Close one end of an electronics housing that works at 50 m, 0.5 MPa, in fresh and sea water.

The housing is an aluminium tube, 88 mm outside and 76 mm inside. Its end face is the datum and has four M3 threads on an 82 mm circle. Inside, circuit boards end 20 mm from that face.

The piece also carries:
- a vent plug, M10 x 1.5, thread 8 mm, with a face seal 14 mm across, for vacuum tests
- a zinc disc, 24 mm across, on an M4 screw that enters 6 mm
- inside, a drying capsule of 28 x 14 x 7 mm on two M3 screws, 18 mm apart, that enter 5 mm

After a season in the sea the fitter must get it off without harming the seals' seats. One per vehicle, 30 a year.

Over the 76 mm seal the water presses this cap on with 4,540 mm² x 0.5 MPa = 2.3 kN, so the four M3 screws only hold it at the surface. It is a plug turned from 6061 and anodised, with an 8 mm flange on the tube's end.

The spigot is 17 mm long and carries two grooves for 3 mm O-rings, squeezed 20%. It ends 3 mm short of the boards. It is hollow to 68 mm, which leaves room for the capsule.

The end is 12 mm thick. By a flat plate's formula that gives about 1.24 x 0.5 x 38² / 12² = 6 MPa, so the threads decide the thickness. The zinc's M4 hole is blind and leaves 3.4 mm of metal. The anodic film insulates, and the zinc guards only metal that it is joined to. On a cap anodised all over it would have no sure contact, so this thread is masked before the cap is anodised. It is the housing's only zinc, and the M3 screws join it to the tube: the flange is masked under their heads too, 5 mm across, so that the 5.5 mm heads cover the bare metal. Sealing paste on the screws keeps the water out. The tube's designer is asked to mask its M3 threads at both ends, and the other cap's designer to mask that flange under the screws' heads in the same way. Before the first dive a meter must show contact from the zinc to the tube and to both caps. The capsule's holes are blind too. Only the vent opens into the dry room.

Two M3 threads in the flange take jacking screws, which push on the tube's end face. Two slots under the rim take a lever.

CAD program (FreeCAD, mm):

```python
"""Blind cap."""

import math

import FreeCAD as App
import Part
from FreeCAD import Vector

PITCH = {2: 0.4, 2.5: 0.45, 3: 0.5, 4: 0.7, 5: 0.8, 6: 1.0, 10: 1.5}  # ISO metric coarse
CLEAR = {2: 2.4, 2.5: 2.9, 3: 3.4, 4: 4.5, 5: 5.5, 6: 6.6}  # ISO 273 medium
PORT = 10  # M10 x 1.5 port for the vent plug


def core(m):
    """Tap drill."""
    return round(m - PITCH[m], 2)


def core_depth(m, depth):
    """Depth of the tap drill for a blind thread."""
    return round(depth + 2 * PITCH[m], 1)


def polar(radius, angle):
    return radius * math.cos(math.radians(angle)), radius * math.sin(math.radians(angle))


def ring(radius, count, start=0):
    return [polar(radius, start + 360 * k / count) for k in range(count)]


def level(points, z):
    return [Vector(x, y, z) for x, y in points]


Z = Vector(0, 0, 1)
SIDES = (1, -1)
CAP_SPIGOT, BIG_GROOVE, BIG_GROOVE_DEPTH, BIG_GROOVES = 17, 3.6, 2.4, (-14, -7.5)  # 3 mm cord, squeezed 20%
BLIND_M3 = 5.8
FOOT_Z = 9
PRY_WIDTH = 12
PRY_DEPTH = 2
HOUSING_OD = 88
HOUSING_ID = 76
LID_FLANGE = 8
LID_HOLLOW = 68
LID_FLOOR = -4
LID_SCREW_RADIUS = 41
ANODE_TAP = 7.2
LID_PRY_RADIUS = 40
LID_SCREWS, LID_JACKS = ring(LID_SCREW_RADIUS, 4, 45), ring(LID_SCREW_RADIUS, 2)  # two M3 screws in the jacking threads push a cap off
BLIND_VENT = (0, 23)
BLIND_TAPS = [(s * FOOT_Z, -14) for s in SIDES]


def spin(profile):
    """Revolves (radius, z) about z."""
    points = [Vector(r, 0, z) for r, z in profile]
    face = Part.Face(Part.makePolygon(points + points[:1]))
    return face.revolve(Vector(0, 0, 0), Z, 360)


def groove(shape, root, z, width):
    base = Vector(0, 0, z)
    outer = Part.makeCylinder(root / 2 + 3, width, base)
    return shape.cut(outer.cut(Part.makeCylinder(root / 2, width, base)))


def drill(shape, places, d, depth, way=Vector(0, 0, -1)):
    return shape.cut([Part.makeCylinder(d / 2, depth, place, way) for place in places])


def tap(shape, places, m, depth, way=Vector(0, 0, -1)):
    """A blind thread and the end of its tap drill."""
    shape = drill(shape, places, m, depth, way)
    return drill(shape, places, core(m), core_depth(m, depth), way)


def cap_outside(od, bore, flange):
    """A plug cap from the end of its spigot to the rim of its flange; z = 0 bears on the tube."""
    spigot = bore / 2 - 0.05
    return [(spigot - 0.6, -CAP_SPIGOT), (spigot, -CAP_SPIGOT + 1), (spigot, 0), (od / 2 - 0.5, 0), (od / 2, 0.5), (od / 2, flange - 0.5), (od / 2 - 0.5, flange)]


def cap_inside(hollow, floor):
    return [(hollow / 2 + 0.5, -CAP_SPIGOT), (hollow / 2, -CAP_SPIGOT + 0.5), (hollow / 2, floor), (0, floor)]


def pry_slots(radius):
    """Two notches in a flange's rim, from that radius outward."""
    slots = []
    for s in SIDES:
        slot = Part.makeBox(PRY_WIDTH, 14, PRY_DEPTH, Vector(-PRY_WIDTH / 2, s * (radius + 7) - 7, 0))
        upright = [e for e in slot.Edges if e.BoundBox.ZLength > PRY_DEPTH / 2]
        slots.append(slot.makeFillet(3.5, upright))
    return slots


def housing_cap():
    cap = spin(cap_inside(LID_HOLLOW, LID_FLOOR)[::-1] + cap_outside(HOUSING_OD, HOUSING_ID, LID_FLANGE) + [(0, LID_FLANGE)])
    for z in BIG_GROOVES:
        cap = groove(cap, HOUSING_ID - 2 * BIG_GROOVE_DEPTH, z, BIG_GROOVE)
    cap = drill(cap, level(LID_SCREWS, LID_FLANGE), CLEAR[3], LID_FLANGE)  # outer face masked 5 mm across at each hole before anodising: the screws join the zinc to the tube
    cap = drill(cap, level(LID_JACKS, LID_FLANGE), 3, LID_FLANGE)
    return cap.cut(pry_slots(LID_PRY_RADIUS))


cap = housing_cap()
cap = drill(cap, level([BLIND_VENT], LID_FLANGE), PORT, LID_FLANGE - LID_FLOOR)
cap = tap(cap, [Vector(0, 0, LID_FLANGE)], 4, ANODE_TAP)  # masked before anodising: the zinc's screw needs bare metal
cap = tap(cap, level(BLIND_TAPS, LID_FLOOR), 3, BLIND_M3, Z)

result = cap.removeSplitter()
Part.show(result)
```
